We need 200 a year of the top plate of a palletizing station's plinth, 198 mm above the floor, closed in by walls 1687.3 × 705.3 mm apart inside. From a datum under the robot's axis, x toward the conveyor, it takes the robot's post on eight M12 screws (x ±128, y ±35 and ±105) with a tilting moment of 976 N m; the cabinet on M6 (x −760, −600, −430, −145, y ±144); a controller on M6 (x −700 and −270, y ±90); the conveyor on two M8 (x 815, y ±25); an M4 earth screw (−750, −60); and an M16 × 1.5 drain gland (200, 0). Floor anchors at (−818, ±230) must be reached from above, and so must both ends of a cable duct below, which runs from x −178 to 610 at y 70. Nothing can be held from underneath once it stands.

Since nobody can hold a nut below, every screw needs its thread in the plate itself. That sets the thickness: 12.7 mm gives M12 a little more than its own diameter of thread. Tilted sideways, the outermost screw sees about 976,000 × 105 / 49,000 = 2.1 kN, which is light for it.

S235 plate welds to the walls and is laser cut in one pass with its large openings. The threads are then drilled and tapped in a jig, and the plinth is powder coated after welding, with every thread plugged and a spot masked round the earth screw, whose lug must lie on bare steel.

Two hand holes with 12 mm corners lie just beyond the duct's ends: 66 × 120 mm in front, and 140 × 260 mm behind. Each has four M4 threads beside it for a lid. Over each floor anchor is a 38 mm hole, wide enough for a socket and easily plugged.

The model, in build123d:

```python
"""Deck."""

from types import SimpleNamespace as Sizes
from build123d import *

GLAND = Sizes(m=16, thread=8, length=22, flats=20)  # M16 x 1.5
PLINTH = Sizes(length=1700, width=718, height=198, fork=(386, 571, 90, 168), plugs=(-818, 230), plug=(45, 38),
               deck=12.7, wall=6.35, ribs=(-170, 170, 380, 577), strip=(70, 9.53), anchor=14)  # plates
DUCT = Sizes(y=70, z=177, notch=(34, 17), tube=(30, 15, 1.5, 3), x0=-178, x1=610, riser_x=-213, riser_d=44)
FRONT_HAND_HOLE, REAR_HAND_HOLE = Sizes(at=(DUCT.riser_x, 50), size=(66, 120)), Sizes(at=(695, 0), size=(140, 260))
LID = Sizes(thick=3.04, rim=(10, 18), screw=(4, 12))  # over a hand hole
DRAIN = (200, 0)  # from the air filter, through the deck
PEDESTAL = Sizes(side=200, wall=8, r=16, foot=(300, 260, 15.88), head=(220, 23), pad=6, gap=2, gasket=6,
                 bolts=(256, 70), vent=60, flange=15.88, head_circle=156, head_bolt=(12, 25), sink=13)
CABINET = Sizes(front=-845, rear=300, half=165, top=1147, slope_x=-565, slope=45, front_half=142, chamfer_x=-805, seam=115,
                lip=20, sill=30, sill_screws=(-760, -600, -430, -145), sill_y=144, hood_hole=(228, 40))  # flanges
DECK_EARTH = (-750, -60)
CONTROLLER = Sizes(x=-485, size=(410, 235, 307), screws=(430, 180))
TIE = Sizes(x0=795, width=80, thick=6.35, screws=(815, 50))  # from the conveyor to the deck


def grid_of(dx, dy, nx, ny, z=0):
    return [Pos((i - (nx - 1) / 2) * dx, (j - (ny - 1) / 2) * dy, z) for i in range(nx) for j in range(ny)]


DECK_LENGTH, DECK_WIDTH = PLINTH.length - 2 * PLINTH.wall, PLINTH.width - 2 * PLINTH.wall
PEDESTAL_BOLTS = grid_of(*PEDESTAL.bolts, 2, 4)
SILL_SCREWS = [(x, side * CABINET.sill_y) for x in CABINET.sill_screws for side in (-1, 1)]
CONTROLLER_SCREWS = [Pos(CONTROLLER.x, 0) * at for at in grid_of(*CONTROLLER.screws, 2, 2)]
PLUG_PLACES = [(PLINTH.plugs[0], side * PLINTH.plugs[1]) for side in (-1, 1)]
TIE_SCREWS = [(TIE.screws[0], side * TIE.screws[1] / 2) for side in (-1, 1)]


def lid_screws(hole, z=0):
    return [Pos(*hole.at) * at for at in grid_of(hole.size[0] - LID.rim[0], hole.size[1] + LID.rim[1], 2, 2, z)]


with BuildPart() as deck:
    with BuildSketch():
        Rectangle(DECK_LENGTH, DECK_WIDTH)
        with Locations(PLUG_PLACES):  # over the floor anchors
            Circle(PLINTH.plug[1] / 2, mode=Mode.SUBTRACT)
        for hole in (FRONT_HAND_HOLE, REAR_HAND_HOLE):
            with Locations(hole.at):
                RectangleRounded(*hole.size, 12, mode=Mode.SUBTRACT)
            with Locations(lid_screws(hole)):
                Circle(LID.screw[0] / 2, mode=Mode.SUBTRACT)
        with Locations(PEDESTAL_BOLTS):  # M12
            Circle(6, mode=Mode.SUBTRACT)
        with Locations(SILL_SCREWS, CONTROLLER_SCREWS):  # M6
            Circle(3, mode=Mode.SUBTRACT)
        with Locations(DECK_EARTH):  # M4
            Circle(2, mode=Mode.SUBTRACT)
        with Locations(TIE_SCREWS):  # M8
            Circle(4, mode=Mode.SUBTRACT)
        with Locations(DRAIN):
            Circle(GLAND.m / 2, mode=Mode.SUBTRACT)
    extrude(amount=PLINTH.deck)

result = deck.part
```
